- Right side of a boot that dresses the foot of a climbing exhibition robot. It moves with the hook inside and carries no load but knocks.
- Datum: hook pivot, x toward the ladder, y up, z outward from the foot's middle plane.
- Hook plate: outer face at z = 11.1, M4 thread at (−3, 122), 6 mm hole at (−5, 60).
- A 42 mm solenoid on the pivot reaches z = 33.1.
- The rung, 45 mm across at (67, 68), enters from the front and below.
- The leg comes in from above: a blade 10 mm wide and 24 mm deep, under a shank 50 mm wide that ends 153 mm from the pivot. The blade runs on to 26 mm below the pivot. Leg and boot swing 35° relative to each other, the leg toward the toe.
- A matching half closes the other side. Water must run out.
- 8 a year.

A rounded boot at eight a year doesn't pay for a mould, so it is printed in PA12 with a 2.5 mm wall, then painted.

The side stands 41 mm from the middle plane, so its inner face clears the solenoid by 5.4 mm. Everything ahead of the pivot and below the toe is cut away, so the rung can enter the hook. What remains reads as heel, ankle and toe cap.

The leg's swing shapes the top. The instep follows a 150 mm radius about the pivot, so it passes 3 mm under the shank. A slot 6.5 mm wide from the middle plane lets the blade through its 35°.

One M4 screw in a counterbored boss holds the half to the hook plate, and a 5.7 mm peg in the plate's hole stops it turning. The edge stops 0.2 mm short of the middle plane so that the halves don't fight. A notch under the ankle drains it and lets the blade's lower end through, whose corners sweep a 28.6 mm radius while the floor lies 25.5 to 28 mm below the pivot.

The model, in OpenSCAD:

```openscad
// Boot right half.

$fn = 96;
eps = 0.01;

CLEAR_4 = 4.5;  // clearance hole
HOOK_SWING = 35;
BLADE_T = 10;
HOOK_T = 5;
HOOK_GAP = 12.2;
HOOK_OUT = HOOK_GAP / 2 + HOOK_T;
BOOT_BOLT = [-3, 122];
PEG = [-5, 60];
PEG_D = 6;
SHELL_WALL = 2.5;
BOOT_W = 82;
BOOT_EDGE = 8;
BOOT_SIDE = [[-40, 142, 11], [-45, 74, 22], [-88, 21, 12], [-26, -28, 14], [114, -28, 11], [112, 126, 30], [62, 146, 60]];  // corner and radius
BOOT_JAW = [[-4, -45], [-1, -17], [14, 101], [130, 103], [130, -45]];
BOOT_HOLE = 4;
INSTEP_R = 150;  // the instep passes under the shank
INSTEP_W = 54;
SPLIT = 0.2;  // the half's flat face
STEPS = 24;  // facets of each rounded corner and edge

function polar(r, angle, centre = [0, 0]) = centre + r * [cos(angle), sin(angle)];

function heading(a, b) = atan2(b[1] - a[1], b[0] - a[0]);

// A counterclockwise outline through corners [x, y, radius], moved in by inset.
function shape(corners, inset = 0) =
    let (n = len(corners))
    [for (i = [0:n - 1])
        let (
            c = corners[i],
            way = heading(corners[(i + n - 1) % n], c),
            turn = (heading(c, corners[(i + 1) % n]) - way + 540) % 360 - 180,
            r = sign(turn) * c[2],
            centre = polar(r / cos(turn / 2), way + 90 + turn / 2, [c[0], c[1]])
        )
        for (k = [0:STEPS]) polar(r - inset, way - 90 + turn * k / STEPS, centre)];

// Round boss from z0 to z1.
module rod(d, z0, z1, at = [0, 0]) {
    translate([at[0], at[1], z0]) cylinder(d = d, h = z1 - z0);
}

// A block between two values on each axis.
module brick(x, y, z) {
    translate([x[0], y[0], z[0]]) cube([x[1] - x[0], y[1] - y[0], z[1] - z[0]]);
}

module slab(z0, z1) {
    translate([0, 0, z0]) linear_extrude(z1 - z0) children();
}

// The side outline raised from z0, with its upper edge rounded.
module rounded_side(wall, z0) {
    r = BOOT_EDGE - wall;
    top = BOOT_W / 2 - wall;
    levels = concat(
        [[wall, z0]],
        [for (k = [0:STEPS]) let (a = 90 * k / STEPS)
            [wall + r * (1 - cos(a)), top - r + r * sin(a)]]
    );
    n = len(shape(BOOT_SIDE));
    last = len(levels) - 1;
    polyhedron(
        points = [for (l = levels) for (p = shape(BOOT_SIDE, l[0])) [p[0], p[1], l[1]]],
        faces = concat(
            [[for (i = [0:n - 1]) i]],
            [for (j = [0:last - 1]) for (i = [0:n - 1])
                let (a = j * n + i, b = j * n + (i + 1) % n)
                each [[a, a + n, b + n], [a, b + n, b]]],
            [[for (i = [n - 1:-1:0]) last * n + i]]
        ),
        convexity = 6
    );
}

// The upper half of the boot's form, or with a wall the room in it.
module boot_last(wall, z0) {
    difference() {
        rounded_side(wall, z0);
        slab(z0 - 1, INSTEP_W / 2 + wall) difference() {
            square(2 * INSTEP_R);
            circle(INSTEP_R - wall, $fn = 360);
        }
    }
}

module boot_shell() {
    difference() {
        boot_last(0, SPLIT);
        boot_last(SHELL_WALL, 0);
        slab(0, BOOT_W) polygon(BOOT_JAW);
        // the blade's way
        slab(0, BLADE_T / 2 + 1.5)
            polygon([[-14, 100], [-14, 180], polar(220, 83 - HOOK_SWING), polar(120, 83 - HOOK_SWING)]);
        // notch under the ankle: a drain, and the way of the blade's lower end
        brick([-31, 20], [-45, -16], [0, 22]);
        rod(BOOT_HOLE, 0, BOOT_W, [-BOOT_EDGE, 0]);
    }
}

module boot_right_half() {
    difference() {
        union() {
            boot_shell();
            rod(13, HOOK_OUT, BOOT_W / 2 - 1, BOOT_BOLT);
            rod(11, HOOK_OUT, BOOT_W / 2 - 1, PEG);
            rod(PEG_D - 0.3, HOOK_OUT - 4, HOOK_OUT + eps, PEG);
        }
        // counterbored boss from the side wall in to a hook plate
        rod(CLEAR_4, HOOK_OUT - eps, BOOT_W / 2 + 19, BOOT_BOLT);
        rod(8.5, HOOK_OUT + 5, BOOT_W / 2 + 19, BOOT_BOLT);
    }
}

boot_right_half();
```
